- Holds a cable conduit's clamp out from a robot's column, below and behind the shoulder.
- Datum: the inner of two M8 threads in a level machined pad; the second lies 50 mm further out. The threads are 14 mm deep. The pad ends about 73 mm out from the datum.
- Clamp: stands on a post of 71 x 30 mm. Its centre is 124 mm out from the datum, on the line of the M8 threads. Two M6 screws, 52 mm apart, hold it from above.
- Seen from above with outward down the page, the clamp's right-hand end is turned 35 degrees toward the column.
- Load: 200 N from the conduit in any direction, 69 mm above the post's foot.
- Indoors, dusty. 200 a year.

All the fixings lie in one plane, so this can be a flat plate with no bend or weld. It runs straight out from the pad, 56 mm wide, then widens and slants to follow the post's foot, which it carries right to the edges.

The worst section is at the outer M8 screw, where the 9 mm hole leaves 47 mm of width. There 200 N at a slant, 74 mm out and 69 mm up, make 20 N m, and in 8 mm plate that is about 40 MPa. S235 could be thinner for strength, but the clamp's M6 screws thread directly into the plate, and 8 mm gives them a full diameter of thread and more. That saves loose nuts on the underside. An M8x20 screw still finds 12 mm of thread in the column. Laser cutting suits 200 a year; the edges are tumbled and powder coated.

CAD program (CadQuery, mm):

```python
"""Outrigger. The origin lies on the pad's face, 8 mm out from the inner M8 thread; -Y points outward and Z up."""

import cadquery as cq

CLAMP_PITCH = 52
CLEAR = {3: 3.4, 4: 4.5, 5: 5.5, 6: 6.6, 8: 9, 10: 11, 12: 13.5, 16: 17.5, 20: 22}

OUTRIGGER_SCREWS = [(0, -42), (0, 8)]

SHELF_THICK = 8
OUTRIGGER_CLAMP = cq.Plane(cq.Location((0, -116, SHELF_THICK), (0, 0, 1), 35))

outline = (
    cq.Sketch()
    .polygon([(28, 24), (-28, 24), (-28, -70), (-42, -123), (-21, -153), (42, -109), (28, -70), (28, 24)])
    .vertices()
    .fillet(6)
)
holes = cq.Workplane("XY").pushPoints(OUTRIGGER_SCREWS).circle(CLEAR[8] / 2).extrude(SHELF_THICK)
clamp_screws = cq.Workplane(OUTRIGGER_CLAMP).rarray(CLAMP_PITCH, 1, 2, 1).circle(6 / 2).extrude(-SHELF_THICK)

arm = cq.Workplane("XY").placeSketch(outline).extrude(SHELF_THICK).cut(holes).cut(clamp_screws)

result = arm
```
